- The pressure tube of an upright hydraulic cylinder that raises the bow of a band saw; 200 a year.
- Datum: the lower head's flat face.
- Piston: 79.9 mm in diameter and 117 mm long with its stop tube. It strokes 340 mm and rests 3 mm above the lower head's spigot.
- Piston seal: an O-ring that stands at about 81.5 mm before it enters.
- Both heads have a spigot 79.95 mm in diameter and 5 mm long that enters the tube.
- Each head's flat face has an O-ring groove from 83.1 to 89.9 mm in diameter, which the tube's end must cover.
- Four M12 tie rods stand round the tube on an 82 mm square and pull the heads together.
- Pressure: 22 bar in work, 25 bar at the relief valve.
- Mineral oil inside, coolant mist outside.

The length follows from the stack: 5 + 3 + 117 + 340 + 5 = 470 mm. The bore is 80 mm, honed for the O-ring.

Pressure hardly matters for the wall. At 25 bar, 10 mm of steel sees 2.5 x 80 / 20 = 10 N/mm². The end faces decide instead: they must cover the heads' seal grooves out to 89.9 mm. An outside diameter of 100 mm does that with 4.5 mm to spare inside its chamfer, and still passes the tie rods with 2 mm of air.

Each mouth opens to 82 mm over a length of 3 mm. The piston's seal stands at 81.5 mm, so it slides in without being cut.

Drawn C45 cylinder tube is near size already. It is faced to length, given its lead-ins, honed and blackened. The tie rods hold it, so it needs no threads or welds.

The part in OpenSCAD (millimetres):

```openscad
// Lift cylinder barrel.

$fn = 180;

BORE = 80;
BARREL_D = 100;
LIFT_BARREL_L = 470;

edge = 0.5;     // chamfer on both ends
lead_in = 1;    // radial widening of the bore at its mouths
lead_in_l = 3;

length = LIFT_BARREL_L;

rotate_extrude()
    polygon([
        // outside, with both ends chamfered
        [BARREL_D / 2 - edge, 0],
        [BARREL_D / 2, edge],
        [BARREL_D / 2, length - edge],
        [BARREL_D / 2 - edge, length],
        // bore, with lead-ins for the piston's seal
        [BORE / 2 + lead_in, length],
        [BORE / 2, length - lead_in_l],
        [BORE / 2, lead_in_l],
        [BORE / 2 + lead_in, 0]
    ]);
```
